Under each arm of a small quadcopter shines a signal light, which the pilot reads from the ground. This part closes the light's window and carries its circuit board. Heights are from the inside face of the arm's floor.

- The floor is 1.0 mm thick. Its window is 9.2 × 5.0 mm with 1.6 mm corners.
- The board is 13.0 × 7.4 × 0.8 mm, with a 1.5 mm hole 5.0 mm either side of its middle. The LED faces down from the middle.
- Ribs of the arm's upper shell come down to 1.9 mm and hold the board.
- The part goes in from above, before the board, and must not fall out through the window.
- It meets grass, dust and landing knocks.
- 400,000 a year.

Light has to pass and knocks have to be taken, so this is clear polycarbonate, injection moulded and gated at the flange, out of sight.

The ribs stop at 1.9 mm and the board takes 0.8, which leaves 1.1 mm for a flange. I give the flange the board's own outline, 13.0 × 7.4 mm. It overlaps the window on every side and cannot drop through.

Below it a block of 9.0 × 4.8 mm fills the window with 0.1 mm of gap all round. It stands 0.6 mm proud of the arm's underside. A hollow from above, 6.8 × 2.6 mm, makes room for the LED and leaves 1.1 mm of wall at the sides and at the face.

Two pegs of 1.4 mm enter the board's holes and place the LED over the hollow. They are 0.7 mm high, just short of the board's thickness, so the ribs press on the board and not on the pegs. No screw or glue is needed.

The part in build123d (millimetres):

```python
"""Light cover. z = 0 is the seam between the arm's two shells, 6.2 above the inside face of the arm's floor; x runs along the arm."""

import math
from build123d import *

WALL = 1.1  # the cover's flange and walls
THIN = 1.0
ARM_BOTTOM = [(8, 5.5), (36, 7.2)]  # depth under the seam along the arm
POD_DEPTH = ARM_BOTTOM[1][1]
LIGHT_WINDOW = (9.0, 4.8)
LIGHT_BOARD = (13.0, 7.4, 0.8)
LIGHT_PEG = 5.0
LIGHT_PEG_HOLE = 1.5
LIGHT_Z = -POD_DEPTH + THIN + WALL  # underside of the light's board


def tan(degrees):
    return math.tan(math.radians(degrees))


def rect(x0, x1, y0, y1, r=0):
    return [(x0, y0, r), (x1, y0, r), (x1, y1, r), (x0, y1, r)]


def centred(x, y, w, h, r=0):
    return rect(x - w / 2, x + w / 2, y - h / 2, y + h / 2, r)


def outline(points, z=0, inset=0, on=Plane.XY):
    """A closed wire through the corners (x, y, radius), moved inward by inset."""
    at = [Vector(p[0], p[1], z) for p in points]
    hand = math.copysign(1, sum(a.X * b.Y - b.X * a.Y for a, b in zip(at, at[1:] + at[:1])))
    corners = []
    for k, p in enumerate(at):
        come, go = (p - at[k - 1]).normalized(), (at[(k + 1) % len(at)] - p).normalized()
        turn = math.atan2(come.cross(go).Z, come.dot(go))
        inward = (Vector(-come.Y - go.Y, come.X + go.X) * hand).normalized()
        tip = p + inward * (inset / math.cos(turn / 2))
        if len(points[k]) < 3 or not points[k][2]:
            corners.append([tip])
            continue
        convex = math.copysign(1, turn * hand)
        r = max(points[k][2] - convex * inset, 0.2)
        reach = r * math.tan(abs(turn) / 2)
        corners.append([tip - come * reach, tip + inward * (convex * r * (1 / math.cos(turn / 2) - 1)), tip + go * reach])
    edges = []
    for this, following in zip(corners, corners[1:] + corners[:1]):
        edges += [Edge.make_three_point_arc(*this)] if len(this) == 3 else []
        edges.append(Edge.make_line(this[-1], following[0]))
    return Wire(edges).transform_shape(on.reverse_transform)


def stack(*levels):
    """A solid with straight walls between outlines, each given as (corners, z, inset) or with its plane as well."""
    return Solid.make_loft([outline(*level) for level in levels], ruled=True)


def prism(points, z0, z1, draft=0, inset=0, on=Plane.XY):
    """True to the outline at z0; toward z1 the walls lean in by draft, or out if it is negative."""
    if not draft:
        return Solid.extrude(Face(outline(points, z0, inset, on)), on.z_dir * (z1 - z0))
    return stack((points, z0, inset, on), (points, z1, inset + abs(z1 - z0) * tan(draft), on))


def peg(x, y, z0, z1, d, draft=0, on=Plane.XY):
    """A round of diameter d at z0, leaning as a prism does."""
    base = Plane(on.from_local_coords((x, y, z0)), on.x_dir, on.z_dir * (z1 - z0))
    high = abs(z1 - z0)
    return Solid.make_cone(d / 2, d / 2 - high * tan(draft), high, base) if draft else Solid.make_cylinder(d / 2, high, base)


low, floor = -POD_DEPTH - 0.6, THIN - POD_DEPTH
with BuildPart() as cover:
    add([prism(centred(0, 0, *LIGHT_BOARD[:2], 1), floor, LIGHT_Z), prism(centred(0, 0, *LIGHT_WINDOW, 1.5), floor, low)])
    add([peg(way * LIGHT_PEG, 0, LIGHT_Z, LIGHT_Z + LIGHT_BOARD[2] - 0.1, LIGHT_PEG_HOLE - 0.1) for way in (1, -1)])
    add(prism(centred(0, 0, LIGHT_WINDOW[0] - 2 * WALL, LIGHT_WINDOW[1] - 2 * WALL, 0.5), low + WALL, 0), mode=Mode.SUBTRACT)

result = cover.part
```
